- Half of a sheave's axle; the two halves meet at the sheave's mid-plane, and an M8 screw clamps them between two arm plates.
- Positions from the mid-plane, on each side:
- ball bearing 6203 (bore 17 mm), inner ring from 2 to 14 mm, not to be clamped sideways;
- a 4 mm keeper plate from 17 to 21 mm, with a 12.5 mm hole, which must swing freely;
- a 1.6 mm washer against the arm plate's inner face at 23 mm.
- Load 430 N on each half.
- Outdoors.
- 6,000 a year.

The screw's clamping force must pass the bearing and the keeper plate without touching either. One turned sleeve does it: it runs from the mid-plane to the washer at 21.4 mm, and the two sleeves press on each other end to end.

Its journal is 16.98 mm, so the inner ring slides on. A 22 mm collar starts at 14.2 mm, 0.2 mm outside the ring. If the collars squeezed the rings, with nothing between them in the middle, the balls would be loaded sideways.

The collar ends at 16.8 mm. There the sleeve steps down to 11.8 mm, where the keeper plate swings, with 4.6 mm between collar and washer for its 4 mm. The bore is 8.5 mm for the M8 screw.

The 430 N is little beside the screw's clamping force, which the sleeve's thin end bears on 53 mm² (11.8 mm outside, 8.5 mm inside). A class 8.8 screw at its full 25 Nm presses with about 18 kN, or 340 MPa, close to the 375 MPa at which cold-drawn 11SMnPb30 yields. So the screw is to be tightened to 15 Nm only: about 10.8 kN, or 205 MPa. With that the free-cutting steel 11SMnPb30 will do, turned from cold-drawn bar, tumbled and zinc plated. The journal is masked from the zinc, because plating would use up most of its 0.02 mm of play.

The model, in OpenSCAD:

```openscad
// Axle spacer.

$fn = 96;

PLAY = 0.2;
EDGE = 0.5;
CLEAR_D = 8.5;
WASHER_T = 1.6;
BEARING_BORE = 17;
BEARING_JOURNAL = BEARING_BORE - 0.02;
SPACER_D = 22;
ARM_Z = 23;
SHEAVE_W = 28;
KEEPER_Z = 17;
SLEEVE_D = 12;

// A solid of revolution about z, from (radius, z) corners.
module turned(outline) {
    rotate_extrude()
        polygon(outline);
}

journal = BEARING_JOURNAL / 2;
seat = (SLEEVE_D - PLAY) / 2;
side = SHEAVE_W / 2 + PLAY;
end = ARM_Z - WASHER_T;

turned([
    [CLEAR_D / 2, 0],
    [journal - EDGE, 0],
    [journal, EDGE],
    [journal, side],
    [SPACER_D / 2, side],
    [SPACER_D / 2, KEEPER_Z - PLAY],
    [seat, KEEPER_Z - PLAY],
    [seat, end],
    [CLEAR_D / 2, end]
]);
```
